A carbon propeller sits on a motor's flange, and its lift pulls it away from that flange. We need the piece on top that holds it down: 160 a year.

Datum is the top of the propeller's hub, which is 40 mm across. A 10 mm pilot on the shaft stands 2.5 mm above it. Four M4 button-head screws, heads 7.6 mm across, go down on a 23 mm circle. Lift reaches 130 N and torque 5.7 N m. It turns at up to 3,500 rpm, so it must run true. The carbon must not be crushed under the screws. Crews remove it in the field.

Running true at 3,500 rpm calls for a round part with rim and bore cut in one setting, so the cap is turned from 6061-T6 bar, drilled in a jig and anodised.

It is a disc 35 mm across and 3 mm thick. It spreads the screws' clamp over about 820 mm² of carbon, where four bare heads would press on about 120 mm². The screw heads reach out to 15.3 mm radius and sit fully on the flat face, inside a 0.8 mm chamfer.

A 10.1 mm bore centres the cap on the shaft's pilot, which ends 0.5 mm below the top face. Four 4.5 mm holes clear the screws, so the pilot does the centring. The lift adds only about 33 N to each screw.

CAD program (CadQuery, mm):

```python
"""Propeller cap."""

import cadquery as cq

CLEAR = {3: 3.4, 4: 4.5, 5: 5.5, 6: 6.6}  # clearance holes, ISO 273
PROP_PILOT = 10
PROP_PCD = 23
PROP_CAP_D, PROP_CAP_T = 35, 3

cap = (
    cq.Workplane("XY")
    .circle(PROP_CAP_D / 2)
    .extrude(PROP_CAP_T)
    .faces(">Z")
    .edges()
    .chamfer(0.8)
)
cap = (
    cap.faces(">Z")
    .workplane(origin=(0, 0, PROP_CAP_T))
    .hole(PROP_PILOT + 0.1)
    .faces(">Z")
    .workplane(origin=(0, 0, PROP_CAP_T))
    .polarArray(PROP_PCD / 2, 45, 360, 4)
    .hole(CLEAR[4])
)

result = cap
```
